Dust must stay out of a small ball guide, and grease must stay in. This wiper closes the end of the carriage that has no grease nipple. Heights are from the ball line, widths from the centreplane.
- It is carried by a steel plate, 0.5 mm thick, 39.2 mm wide and reaching from -3.5 to +11.2 mm. The plate's opening is 24 mm wide and reaches +5 mm.
- The plate also has a 3.2 mm hole at the centre, +8 mm, which leads to a grease duct and must be shut.
- Two M2 screw heads, 3.5 mm across and 0.8 mm high, bear on the plate at ±15 mm, +4 mm.
- Rail: 20 mm wide, top at +3 mm, its top edges chamfered 0.4 mm, with a groove for 3 mm balls in each side at ±10.25 mm. Each groove's lips are chamfered at 45°, to 3.6 mm wide at the rail's side, and a slot 1.4 mm wide in its root reaches in to ±8 mm.
- Motion: up to 400 mm/s, both ways, with little drag.
- 5 to 60 °C, lithium grease.
- 2,000 a year.

Grease and 60 °C suit nitrile, pressed and cured directly on the plate so that no separate fixing is needed.

Low drag asks for a lip that bends rather than one that is squeezed. It starts 0.8 mm thick at its root, thins to 0.25 mm at the edge and leans outward by 1 mm. Its edge is only 0.05 mm smaller than the rail at the sides and top, so the rail pushes it aside lightly. At the rail's chamfered top edges a corner radius of 0.5 mm would stand about 0.005 mm clear, so the edge's corners have 0.65 mm and press there by 0.06 to 0.11 mm.

A tab closes each ball groove. A round one of 3 mm would end at ±8.75 mm and leave the root slot open, 1.4 mm wide and 0.75 mm deep, with gaps of about 0.3 mm at the chamfered lips: dust would get in there and grease would get out. So each tab takes the groove's full outline, 0.05 mm larger all round, with a tongue 1.5 mm wide that reaches in to ±7.95 mm. The tabs are squeezed rather than bent, which costs some drag, but only by 0.05 mm a side and over a length of 0.8 mm.

A skin 0.8 mm thick covers the plate. It has 3.9 mm holes round the screws, so the heads clamp on steel and finish flush with the rubber. At the centre the rubber runs on through the plate's 3.2 mm hole and plugs the grease duct.

The model, in FreeCAD:

```python
"""Scraper. The closed scraper: its rubber fills the plate's middle hole and so shuts the grease duct behind it."""

import FreeCAD as App
import Part
from FreeCAD import Vector

TABLE_H = 29
RAIL_W = 20
RAIL_H = 20
GUIDE_Z = TABLE_H - 12
BALL_D, BALL_Y = 3, 10.25
LIP_SPAN, LIP_DEPTH = 4.1, 0.85  # 45 degree chamfers on a ball groove's lips: their span at the balls' centres, and how deep they reach
ROOT_W, RAIL_ROOT = 1.4, 2.25  # slot in each ball groove's root: width, depth from the balls' centres
CARRIAGE_L = 50
BLOCK_L = 34.6
SKIRT_Z = -3.5
CAP_SCREW_Y = 15
CAP_SCREW_Z = 4
PLATE_T, RUBBER_T = 0.5, 0.8
CAP_T = (CARRIAGE_L - BLOCK_L) / 2 - PLATE_T - RUBBER_T
CAP_R = 0.5
GREASE_Z = 8
SCRAPER_W, SCRAPER_TOP = 39.2, 11.2
REBATE_W, REBATE_Z = 22, 4  # the lip stands back inside this opening
LIP_TIP, LIP_LEAN, LIP_PRESS = 0.25, 1, 0.05  # the lip thins to its edge and leans outward, so that the rail bends it aside
LIP_R = 0.65  # corners of the lip's edge, which press on the rail's chamfers
PLATE_GAP_W, PLATE_GAP_Z = 24, 5
HEAD_HOLE_D = 3.9
NIPPLE_HOLE_D = 3.2

SIDES = (1, -1)
ALONG = Vector(1, 0, 0)


def saddle(x, width, top, radius, bottom=SKIRT_Z):
    """A rectangle across the rail from bottom to top, its upper corners rounded."""
    w = width / 2
    bend = radius * (1 - 0.5 ** 0.5)
    a = Vector(x, -w, bottom)
    b = Vector(x, w, bottom)
    c = Vector(x, w, top - radius)
    d = Vector(x, w - radius, top)
    e = Vector(x, -w + radius, top)
    f = Vector(x, -w, top - radius)
    edges = [
        Part.LineSegment(a, b),
        Part.LineSegment(b, c),
        Part.Arc(c, Vector(x, w - bend, top - bend), d),
        Part.LineSegment(d, e),
        Part.Arc(e, Vector(x, -w + bend, top - bend), f),
        Part.LineSegment(f, a),
    ]
    return Part.Wire([edge.toShape() for edge in edges])


def lip_funnel(root, tip):
    """The room behind a face of the lip, which runs from the rebate at x = root to the rail at x = tip."""
    reach = (REBATE_W - RAIL_W) / 2 + LIP_PRESS
    sections = []
    for x, step, radius in ((root, 0, CAP_R), (tip, reach, LIP_R)):
        sections.append(saddle(x, REBATE_W - 2 * step, REBATE_Z - step, radius, SKIRT_Z - reach + step))
    return Part.makeLoft(sections, True, True)


def groove_tab(side):
    """A tab that fills a ball groove, larger by LIP_PRESS all round."""
    x = LIP_LEAN + LIP_TIP - RUBBER_T
    ball = Part.makeCylinder(BALL_D / 2 + LIP_PRESS, RUBBER_T, Vector(x, side * BALL_Y, 0), ALONG)
    span = LIP_SPAN / 2 + 2 ** 0.5 * LIP_PRESS  # LIP_PRESS square to the chamfers
    root = ROOT_W / 2 + LIP_PRESS
    prisms = []
    for outer, inner, depth in ((span, span - LIP_DEPTH, LIP_DEPTH), (root, root, RAIL_ROOT + LIP_PRESS)):
        y0, y1 = side * BALL_Y, side * (BALL_Y - depth)
        corners = [Vector(x, y0, -outer), Vector(x, y0, outer), Vector(x, y1, inner), Vector(x, y1, -inner)]
        outline = Part.makePolygon(corners + corners[:1])
        prisms.append(Part.Face(outline).extrude(ALONG * RUBBER_T))
    return ball.multiFuse(prisms).removeSplitter()


rail_top = RAIL_H - GUIDE_Z

# the lip's root, inside the plate
lip_root = Part.Face(saddle(0, PLATE_GAP_W, PLATE_GAP_Z, CAP_R)).extrude(ALONG * PLATE_T)

# the skin on the plate
skin = Part.Face(saddle(PLATE_T, SCRAPER_W, SCRAPER_TOP, CAP_R)).extrude(ALONG * RUBBER_T)
for side in SIDES:
    skin = skin.cut(Part.makeCylinder(HEAD_HOLE_D / 2, RUBBER_T, Vector(PLATE_T, side * CAP_SCREW_Y, CAP_SCREW_Z), ALONG))
rubber = lip_root.fuse(skin).removeSplitter()

rubber = rubber.cut(Part.Face(saddle(RUBBER_T, REBATE_W, REBATE_Z, CAP_R)).extrude(ALONG * PLATE_T))
rubber = rubber.fuse(lip_funnel(RUBBER_T, LIP_LEAN + LIP_TIP)).removeSplitter()
rubber = rubber.cut(lip_funnel(0, LIP_LEAN))
rubber = rubber.cut(Part.Face(saddle(0, RAIL_W - 2 * LIP_PRESS, rail_top - LIP_PRESS, LIP_R)).extrude(ALONG * CAP_T))

# tabs that fill the ball grooves
rubber = rubber.multiFuse([groove_tab(side) for side in SIDES]).removeSplitter()

# nothing hangs below the skirt
rubber = rubber.cut(Part.makeBox(10, 60, 5, Vector(-5, -30, SKIRT_Z - 5)))

nipple_plug = Part.makeCylinder(NIPPLE_HOLE_D / 2, PLATE_T, Vector(0, 0, GREASE_Z), ALONG)
result = rubber.fuse(nipple_plug).removeSplitter()
Part.show(result)
```
